This ratchet gear turns the front number wheel of a hand-held dice spinner and gives it 20 stopping places. Datum: its axis and the case's middle plane.

It runs on a fixed steel pin, 2 mm across. A washer's face lies 0.4 mm from the middle plane; leave 0.1 mm of play there. The number wheel, 2 thick, lies against it from 5.3 to 7.3, with a slot of 9.2 × 4.2 for the drive and small crush ribs that grip a 9 × 4 key. The slot lies level when the wheel's result is at the top. A 5 mm washer runs on the outer side.

A hook at the side pulls it clockwise, seen from the wheel, and reaches in to 6.5 from the axis. A pointed stop enters 26° past the bottom, in the direction of turning, with up to 3 N. Another stop passes at radius 8.4, and the gear goes in through a 17.2 mm hole. 150 a year; up to 40 °C.

Radius 8 mm is nearly all that the neighbouring stop at 8.4 allows, and it gives 20 teeth a pitch of 2.5 mm. The teeth are 2.1 mm high. The driven flank is steep and leans by 5° so that the hook holds, and the other slopes so that the hook rides back over it. The points are rounded by only 0.1 mm, because a blunt tooth could let the stop stand on it. One gap lies 26° past the bottom when the key is level.

The toothed body is 4.8 mm thick and fills the space up to the wheel, which seats on its whole face. A 9 × 4 mm key goes right through the wheel, chamfered to enter the ribs. It is narrower than the 5 mm washer, which can therefore keep the wheel on.

I print it solid in PLA, teeth on the bed, so the flanks are upright walls. Printed holes vary too much for a pivot, so the bore is drilled 2.1 mm through the full 6.8 mm.

The model, in CadQuery:

```python
"""Gear 20. Z = 0 is its inner face, 0.5 mm from the case's middle plane; the wheel lies towards +Z."""

import cadquery as cq
from math import cos, degrees, hypot, radians, sin, tan

LEAD = 0.3  # lead-in chamfers
WHEEL_T = 2
WHEEL_AT = 5.3
AXLE_HOLE_D = 2.1
WASHER_T = 0.8
END_PLAY = 0.1  # on each side of each gear
GEAR_TEETH, GEAR_RADIUS = 20, 8
GEAR_AT = WASHER_T / 2 + END_PLAY
TOOTH_H, TOOTH_RAKE = 2.1, 5
TOOTH_TIP_R = 0.1
KEY_L, KEY_W = 9, 4  # narrower than the washer, which so keeps the wheel on
STOP_ANGLE = 26


def polar(radius, angle):
    return (radius * cos(radians(angle)), radius * sin(radians(angle)))


def teeth(count, radius):
    """Point and root of each tooth in turn. They are driven clockwise, and the first gap holds the stop."""
    root = radius - TOOTH_H
    rake = degrees(TOOTH_H * tan(radians(TOOTH_RAKE)) / root)
    angles = [360 * k / count - 90 - STOP_ANGLE for k in range(count)]
    return [point for angle in angles for point in (polar(radius, angle + rake), polar(root, angle))]


rim = (
    cq.Workplane("XY")
    .polyline(teeth(GEAR_TEETH, GEAR_RADIUS))
    .close()
    .extrude(WHEEL_AT - GEAR_AT)
    .edges("|Z")
    .filter(lambda e: hypot(e.Center().x, e.Center().y) > GEAR_RADIUS - TOOTH_H / 2)
    .fillet(TOOTH_TIP_R)
)

key = (
    cq.Workplane("XY", origin=(0, 0, WHEEL_AT - GEAR_AT))
    .rect(KEY_L, KEY_W)
    .extrude(WHEEL_T)
    .edges(">Z")
    .chamfer(LEAD)
)

result = rim.union(key).faces(">Z").workplane(origin=(0, 0, 0)).hole(AXLE_HOLE_D)
```
